- Holds a breaker's camshaft against its charged closing spring: the arm turns with the shaft and carries a roller that lands on a latch.
- Shaft: 24.95 mm diameter, with two flats 20.95 mm across.
- Seen from the front with the flats level, the roller's centre lies 4.5 mm right of the shaft's axis and 25.6 mm below it. This angle sets where the shaft stops.
- Roller: 14 mm diameter, on an 8.03 mm pin that reaches 10.75 mm behind it.
- The latch lies in the roller's plane. The shaft's flats end at a shoulder 6.5 mm behind the roller's rear face. A retaining ring on the shaft, 6 mm in front of that shoulder, keeps the arm from sliding forward.
- Fixed studs limit the sweep to a 40 mm radius.
- The spring turns the shaft with 5.8 N m when latched. From one landing to the next the shaft makes a full turn.
- 10,000 operations inside an outdoor box.
- One per breaker, 2,000 a year.

The roller presses the latch with only 5.8 N m / 0.026 m = 223 N, so angle and clearance decide this part, and S355 plate is ample.

The arm takes its angle from the shaft's two flats. The laser leaves the hole small and a broach finishes it to 25 mm with flats 21 mm apart, which leaves 0.05 mm of play. A key or a set screw would add a part that could shift the stopping point.

At 6 mm thick it fills the room between shoulder and retaining ring, and the latch passes its front face with 0.5 mm to spare.

The hub has a 19 mm radius, so 6.5 mm of steel surrounds the shaft. From there the arm tapers to an 8 mm radius round the pin. Its tip sweeps 34 mm, inside the 40 mm allowed.

The pin's hole is reamed to 8 mm, so the 8.03 mm pin is a press fit and needs no clip. Zinc plating keeps off rust.

The part in FreeCAD (millimetres):

```python
"""Latch arm."""

import math

import FreeCAD as App
import Part
from FreeCAD import Vector


def polar(radius, angle, about=Vector(0, 0, 0)):
    return about + Vector(radius * math.cos(math.radians(angle)), radius * math.sin(math.radians(angle)), 0)


def heading(a, b):
    return math.degrees(math.atan2(b.y - a.y, b.x - a.x))


CAM_AT = Vector(-125, 140, 0)
SHAFT_D = 25
SHAFT_FLATS = 21
PAWL_PIN = (8, 17)
CHARGED = 190
HOOK_THROW = 26
LATCH_ARM_T = 6
HOOK_ROLLER_AT = polar(HOOK_THROW, 90 + CHARGED, CAM_AT)


def arms(hub, end, r, at=Vector(0, 0, 0)):
    """A lever: a hub of that radius, tapering to the radius r at its end."""
    way, lean = heading(at, end), math.degrees(math.acos((hub - r) / (end - at).Length))
    hub_right, hub_left = polar(hub, way - lean, at), polar(hub, way + lean, at)
    end_right, end_left = polar(r, way - lean, end), polar(r, way + lean, end)
    outline = Part.Wire([
        Part.LineSegment(hub_right, end_right).toShape(),
        Part.Arc(end_right, polar(r, way, end), end_left).toShape(),
        Part.LineSegment(end_left, hub_left).toShape(),
        Part.Arc(hub_left, polar(hub, way + 180, at), hub_right).toShape(),
    ])
    return Part.Face(outline)


def keyed_hole(d, flats, depth):
    """The hole that takes torque from a shaft with two flats."""
    shaft = Part.makeCylinder(d / 2, depth)
    return shaft.common(Part.makeBox(d + 1, flats, depth, Vector(-(d + 1) / 2, -flats / 2, 0)))


def from_cam(point):
    """The point measured from the shaft's axis, where the arm has its origin."""
    return point - CAM_AT


pin = from_cam(HOOK_ROLLER_AT)
arm = arms(19, pin, 8).extrude(Vector(0, 0, LATCH_ARM_T))
arm = arm.cut(keyed_hole(SHAFT_D, SHAFT_FLATS, LATCH_ARM_T))
arm = arm.cut(Part.makeCylinder(PAWL_PIN[0] / 2, LATCH_ARM_T, pin))

result = arm
Part.show(result)
```
